To free a float from a survey drone, a person pulls a flat metal slide 3.5 mm aft against a spring that pushes back with 18 N at rest and 29 N at full travel. The slide's tail, 8 mm wide and 4 mm thick, stands about 20 mm out of the float's fairing, and needs something that wet or gloved fingers can grip. A knock from behind must not release the float. It lives in salt water and sun, and we use 120 a year.

The slide opens only by a pull, so I make a knob to hook fingers behind, not a face to press; a knock from behind pushes it the locked way. Its barrel is 12 mm across and widens through a short cone to an 18 mm rim, which gives fingers a 3 mm step all round. The rim's edges are rounded by 1 mm. The knob is 14 mm long.

A slot of 8.2 x 4.2 mm, 8 mm deep, takes the tail with 0.1 mm of glue on each side. The bond covers about 2 x (8 + 4) x 8 = 190 mm², so 29 N load it with 0.15 MPa, and no cross pin is needed. At the slot's corners 1.4 mm of wall remains, and 6 mm of solid nylon closes the end.

It is printed in black PA12, which doesn't corrode. At 120 a year a mould for so small a piece wouldn't pay. It keeps no water out, so it isn't painted.

CAD program (CadQuery, mm):

```python
"""Release button. A knob on the slide's tail, to be pulled: a knock on it frees nothing."""

import cadquery as cq

SLIDE_T = 4

profile = (
    cq.Sketch()
    .polygon([(0, -8), (6, -8), (6, 1), (9, 3), (9, 6), (0, 6), (0, -8)])
    .vertices(">X")
    .fillet(1)
)

button = (
    cq.Workplane("XY", origin=(0, 0, SLIDE_T / 2 + 0.1))
    .placeSketch(profile)
    .revolve(360, (0, 0, 0), (0, 1, 0))
    .cut(
        cq.Workplane("XY", origin=(0, -20, 0))
        .box(8.2, 20, SLIDE_T + 0.2, centered=(True, False, False))
    )
)

result = button
```
